This is the fixed anchor of a switch's over-centre spring. The spring sits on two flat guides, and one end of the pair pivots on this post.

Heights are from the top of the floor it stands on.
- Floor: two steel sheets, 5 mm together, with an 8.1 mm hole. The post is fixed for good; its fastening may show under the box, but only by a few millimetres.
- Guides: two 3 mm plates, one on the other, filling 12.7 to 18.9 mm. One turns on the post by an 8.3 mm hole, the other slides along it by an 8.3 mm slot.
- The guides go on last and come off for service; a 6 mm DIN 6799 clip retains them.

At dead centre the spring pushes sideways with 1,070 N, at a height of 17.4 mm. The switch sees indoor air and grease. 400 a year.

The push acts 17.4 mm above the floor, so the post must resist tipping as well as shear. A 16 mm collar, 12.5 mm high, gives it a broad foot and lifts the guides to their level.

Below the collar an 8 mm tail passes through both sheets and is peened over to 10.5 mm. Tipping about the collar's edge pulls on the tail with 1,070 × 17.4 / 8 = 2,330 N, or 46 MPa.

Above the collar the post is 8 mm for the guides. Their load acts 4.9 mm up, so bending there is 1,070 × 4.9 / 50 = 105 MPa. This length is 6.6 mm, which leaves the two plates free to move under the clip. The clip's groove is 6 mm across and 0.75 mm wide, with 2 mm of post beyond it.

C10C is soft enough to peen without cracking. The post is turned and zinc plated before it is set.

CAD program (build123d, mm):

```python
"""Spring post."""

from build123d import *

ON_FACE = (Align.CENTER, Align.CENTER, Align.MIN)
PLATE = 3
PIN = 8
WALL = 2
INSET = 3.5
FLOOR = INSET + WALL
TOGGLE_Z = 21


def turned(z, *steps):
    """A stepped pin from height z upward, by diameter and length."""
    with BuildPart() as p:
        for d, length in steps:
            with Locations((0, 0, z)):
                Cylinder(d / 2, length, align=ON_FACE)
            z += length
    return p.part


def staked(tail, grip, *steps):
    """A pin that stands on a plate at z = 0, its tail peened over behind the plate."""
    return turned(-grip - 1.2, (tail + 2.5, 1.2), (tail, grip), *steps)


grip = WALL + PLATE
collar = TOGGLE_Z - FLOOR - PLATE

result = staked(PIN, grip, (16, collar), (PIN, 2 * PLATE + 0.6), (6, 0.75), (PIN, 2))  # groove for DIN 6799 6
```
